- Fills the gap between a delivery robot's rear hatch and its battery, so that closing the hatch clamps the battery lengthwise.
- Datum: the hatch's inner face, on the centre line, level with the battery's underside.
- The battery's end face is 66 mm in front of the datum, 145 mm wide and 80 high; it weighs 5.1 kg.
- A foam pad, 84 x 20 mm and 10 thick, goes between part and battery and is to be squeezed by 3 mm.
- The battery's handle sticks out 30 mm, from 40 mm above the datum upward. The hatch's air slots begin at 37 mm.
- The part sits on the hatch and goes in through an opening 156 mm wide; the hatch stays outside and covers it.
- Braking at 0.3 g in reverse adds up to 15 N to the pad's force; in forward travel it takes as much off.
- 300 a year.

The pad squeezed to 7 mm leaves 66 - 7 = 59 mm to bridge, with little force. A solid block would be heavy, so this is a hat bracket folded from 2 mm sheet steel, 59 mm high.

Its top is 94 mm wide outside. The bends take 4 mm at each side, which leaves 86 mm flat for the 84 mm pad. The strip is 28 mm wide: more than the pad's 20, and narrow enough to pass below both the handle and the air slots.

Two feet, which reach 15 mm past the legs, lie flat on the hatch for spot welds, so no screw head shows outside. Over the feet the part measures 124 mm and passes the 156 mm opening with 16 mm at each side. It has no holes, and is powder coated together with the hatch.

The part in CadQuery (millimetres):

```python
"""Battery pusher. Stands on the hatch, whose screws draw it against the battery.

Origin on the hatch's inner face, on the centre line, 16 above the brief's datum; z points to the battery, x up.
"""

import cadquery as cq

REAR = 254
BRACKET_T = 2
PANEL_T = 2
BATTERY, BATTERY_X = (300, 145, 80), 40  # 32 cells 32700 of 3.2 V and 6 Ah, 8 in series by 4, and their board
PAD_T = 10
PAD_SQUEEZE = 3
PUSHER_X = BATTERY_X + BATTERY[0] / 2 + PAD_T - PAD_SQUEEZE
PUSHER_W, PUSHER_H, PUSHER_FOOT = 90, 28, 17


def hat(inside, height, reach, width):
    """A hat bracket that stands on z = 0, across y; inside is half its inner width, height its inner height, and reach half its width over the feet."""
    t = BRACKET_T
    outside, top = inside + t, height + t

    def at_bend(edge):
        return abs(edge.Center().y) < (outside + reach) / 2

    def inner(edge):
        return t / 2 < edge.Center().z < height + t / 2

    return (
        cq.Workplane("YZ")
        .polyline([
            (-reach, 0), (-inside, 0), (-inside, height), (inside, height), (inside, 0), (reach, 0),
            (reach, t), (outside, t), (outside, top), (-outside, top), (-outside, t), (-reach, t),
        ])
        .close()
        .extrude(width / 2, both=True)
        .edges("|X").filter(lambda e: at_bend(e) and inner(e)).fillet(t)
        .edges("|X").filter(lambda e: at_bend(e) and not inner(e)).fillet(2 * t)
    )


pusher = hat(PUSHER_W / 2, REAR + PANEL_T - PUSHER_X - BRACKET_T, PUSHER_W / 2 + PUSHER_FOOT, PUSHER_H)

result = pusher
```
